A clamp's steel thumb lever needs a soft cover, since a thumb presses it with up to 80 N a few hundred times a shift.

The lever's end, measured from its rounded tip:
- a plate 1.5 mm thick, with a tip radius of 4.5 mm;
- about 12.4 mm wide at 14 mm from the tip, narrowing to about 9.5 mm at 28 mm;
- along both sides, thin flanges that rise on one face, from nothing at 10 mm to about 3.4 mm high at 28 mm, where they lean out to about 12 mm across their edges.

Requirements:
- Cover the plate, its edges and the flanges' edges over the last 28 mm.
- Not slide off or twist when a finger lifts the lever.
- Stand oil, flux and glue.
- 200,000 a year, cheap.

Soft PVC, injection moulded round the plated lever, needs no glue and no fitting work. The lever's own shape holds it: the plate is nearly 3 mm wider under the thumb than at the grip's mouth, so the cover can't slide off over the end.

The skin is about 1.2 mm thick on both faces of the plate, even enough to fill and cool evenly. The grip is 31 mm long and 15.6 mm across at its widest, and closes 1.8 mm beyond the steel tip. In section it is a flat oval whose sides rise into rounded ridges over the flanges, so no steel edge meets a finger. The ridges sink away as the flanges run out.

The sides are widest along one line, where the mould parts; on the hollow face the parting dips into the channel. The mouth's edge is rounded by 0.4 mm.

The part in FreeCAD (millimetres):

```python
"""Grip. The origin is the lever's pivot A: y runs along the thumb plate to its steel tip at 54.5, z toward the flanges' side."""

import math

import FreeCAD as App
import Part
from FreeCAD import Vector

PIVOT_Y = 30.0
PLAY = 0.1
BASE_T = 2.0
FOOT_L = 33.0
LUG_R = FOOT_L - PIVOT_Y
LEVER_T, LEVER_R, FOLD_R = 1.5, 3.0, 0.75
BACK = math.radians(33)  # from the thumb plate to the channel's back
BACK_DEPTH, NECK_R = 5.4, 10.0  # of the back under pivot A; where it turns into the thumb plate
FLARE, FLARE_WAY, FLARE_AT, FLARE_L, FLARE_R = math.radians(20), math.radians(66), (17.0, 9.3), 9.5, 8.0
TOE, PINCH = math.radians(1), 0.15  # past the grip the channel's walls are two legs that lean in; their tips stand BASE_T less PINCH apart
PLATE_Z, PLATE_TO, PLATE_R, TAPER_FROM = 10.5, 54.5, 4.5, (6.5, 40)
LEG_FRONT, FRONT_R = [(18, 13.8), (26.5, 15.4), (44, 12.1)], 15
GRIP = [(25.5, 7.0, 5.6, 8.7, 13.0, 16.2), (28, 7.3, 6.4, 9.2, 13.1, 16.2), (31, 7.5, 7.0, 9.4, 13.1, 15.8), (34, 7.6, 7.4, 9.4, 13.2, 15.3),
        (37, 7.8, 7.7, 9.3, 13.2, 14.8), (40, 7.8, 7.8, 9.3, 13.2, 14.3), (43, 7.5, 7.5, 9.3, 13.2, 13.7), (46, 7.0, 7.0, 9.3, 13.3, 13.3),
        (49, 6.4, 6.4, 9.4, 13.2, 13.2), (51.5, 5.7, 5.7, 9.4, 13.2, 13.2), (53.5, 4.6, 4.6, 9.4, 13.1, 13.1), (55, 3.3, 3.3, 9.6, 12.9, 12.9),
        (55.9, 2.0, 2.0, 10.1, 12.4, 12.4), (56.3, 0.8, 0.8, 10.7, 11.8, 11.8)]
LIP_R = 0.4
FLARE_ORIGIN = Vector(0, *FLARE_AT)
FLARE_ALONG = Vector(0, math.cos(FLARE_WAY), math.sin(FLARE_WAY))
FLARE_NORMAL = Vector(0, math.sin(FLARE_WAY), -math.cos(FLARE_WAY))


def fork(y, z):
    """The gap between the legs, short of their flare."""
    return BASE_T - PINCH + 2 * math.tan(TOE) * (LUG_R + Vector(0, y, z).dot(FLARE_ALONG))


def line(start, end):
    return Part.LineSegment(start, end).toShape()


def rounded(points, radii):
    """The edges of a polyline with an arc at each inner corner."""
    edges, start = [], points[0]
    for before, corner, after, radius in zip(points, points[1:], points[2:], radii):
        a, b = (before - corner).normalize(), (after - corner).normalize()
        half = a.getAngle(b) / 2
        reach = radius / math.tan(half)
        first, last = corner + a * reach, corner + b * reach
        middle = corner + (a + b).normalize() * (radius / math.sin(half) - radius)
        edges += [line(start, first), Part.Arc(first, middle, last).toShape()]
        start = last
    return edges + [line(start, points[-1])]


def extrude_both(edges, way):
    """The outline's face, extruded each way."""
    face = Part.Face(Part.Wire(edges))
    return face.translated(way * -1).extrude(way * 2)


def trough(inset):
    """The channel that the lever is pressed to: the die at inset 0, the punch at one thickness."""
    reach, half = PLATE_TO + 5, fork(*FLARE_AT) / 2 + LEVER_T - inset
    back_z = (inset - BACK_DEPTH) / math.cos(BACK)  # of the back's line at y = 0
    start_y, neck_z = -2 * LEVER_R, PLATE_Z + inset
    start = Vector(0, start_y, back_z + start_y * math.tan(BACK))
    neck = Vector(0, (neck_z - back_z) / math.tan(BACK), neck_z)
    end = Vector(0, reach, neck_z)
    floor = rounded([start, neck, end], [NECK_R + inset])
    top = Part.makePolygon([end, Vector(0, reach, 2 * PLATE_Z), Vector(0, start_y, 2 * PLATE_Z), start])
    channel = extrude_both(floor + top.Edges, Vector(reach, 0, 0))

    knee, wide = inset * math.tan(FLARE / 2), half + FLARE_L * math.tan(FLARE)
    wall = [(-reach / 2, half - reach / 2 * math.tan(TOE)), (knee, half), (knee + FLARE_L, wide), (reach, wide + reach * math.tan(TOE))]
    radii = [FLARE_R + inset, FLARE_R - inset]
    right = [FLARE_ORIGIN + FLARE_ALONG * u + Vector(x, 0, 0) for u, x in wall]
    left = [Vector(-p.x, p.y, p.z) for p in reversed(right)]
    walls = rounded(right, radii) + [line(right[-1], left[0])] + rounded(left, radii[::-1]) + [line(left[-1], right[0])]
    channel = channel.common(extrude_both(walls, FLARE_NORMAL * reach)).Solids[0]

    floor_wire, folds = Part.Wire(floor), []
    for e in channel.Edges:
        p = e.valueAt((e.FirstParameter + e.LastParameter) / 2)
        if abs(p.x) > PLAY and Part.Vertex(0, p.y, p.z).distToShape(floor_wire)[0] < PLAY:
            folds.append(e)
    return channel.makeFillet(FOLD_R + LEVER_T - inset, folds)


def lever_side():
    """The channel's outline from the side, as far as the grip reaches."""
    points = [Vector(0, y, z) for y, z in LEG_FRONT]
    front = rounded(points, [FRONT_R])
    rest = Part.makePolygon([points[-1], Vector(0, PLATE_TO + 1, points[-1].z), Vector(0, PLATE_TO + 1, 0), Vector(0, points[0].y, 0), points[0]])
    return extrude_both(front + rest.Edges, Vector(PLATE_TO, 0, 0))


def lever_plan():
    """The taper and round end of the thumb plate"""
    centre = Vector(0, PLATE_TO - PLATE_R, 0)
    ray = Vector(*TAPER_FROM) - centre
    angle = math.atan2(ray.y, ray.x) + math.acos(PLATE_R / ray.Length)
    touch = centre + Vector(math.cos(angle), math.sin(angle), 0) * PLATE_R
    touch_left = Vector(-touch.x, touch.y, 0)
    x, y = TAPER_FROM
    sides = Part.makePolygon([touch_left, Vector(-x, y, 0), Vector(-x, -2 * LEVER_R, 0), Vector(x, -2 * LEVER_R, 0), Vector(x, y, 0), touch])
    end = Part.Arc(touch, Vector(0, PLATE_TO, 0), touch_left).toShape()
    return extrude_both(sides.Edges + [end], Vector(0, 0, PLATE_TO))


def make_lever():
    """A channel that widens and flattens into the thumb plate; its flanges run out under the thumb."""
    die, punch = trough(0), trough(LEVER_T)
    return die.cut(punch).common(lever_side()).common(lever_plan()).removeSplitter()


def grip_section(y, half, fold, back, hollow, ridge):
    """A flat oval whose sides rise into ridges over the channel's flanges."""
    thick, rise = hollow - back, ridge - hollow
    right = [(0.55 * fold, back), (0.9 * fold, back + 0.2 * thick), (half, back + thick / 2 + 0.95 * rise),
             (0.9 * half - 0.05 * rise, ridge - 0.16 * thick + 0.18 * rise), (0.56 * half, ridge - 0.12 * rise), (0.33 * half, hollow + 0.2 * rise)]
    outline = [(0, back), *right, (0, hollow), *[(-x, z) for x, z in reversed(right)], (0, back)]
    points = [Vector(x, y, z) for x, z in outline]
    last = len(points) - 1

    # a cubic spline with one unit of parameter per span and set end tangents; arms are a third of the tangents
    arms = [Vector(right[0][0] / 3, 0, 0)] * len(points)
    for _ in range(50):
        for i in range(1, last):
            arms[i] = (points[i + 1] - points[i - 1] - arms[i - 1] - arms[i + 1]) * 0.25
    poles = [points[0], points[0] + arms[0]]
    poles += [(points[i] + arms[i]) * 2 - (points[i + 1] - arms[i + 1]) for i in range(1, last)]
    poles += [points[last] - arms[last], points[last]]
    curve = Part.BSplineCurve()
    curve.buildFromPolesMultsKnots(poles, [4] + [1] * (last - 1) + [4], [float(i) for i in range(last + 1)], False, 3)
    return Part.Wire([curve.toShape()])


def grip_body():
    body = Part.makeLoft([grip_section(*sizes) for sizes in GRIP], True, False, False, 8)
    lip = [e for e in body.Edges if e.CenterOfMass.y < GRIP[0][0] + LIP_R]
    return body.makeFillet(LIP_R, lip)


body, lever = grip_body(), make_lever()
result = body.cut(lever).removeSplitter()
Part.show(result)
```
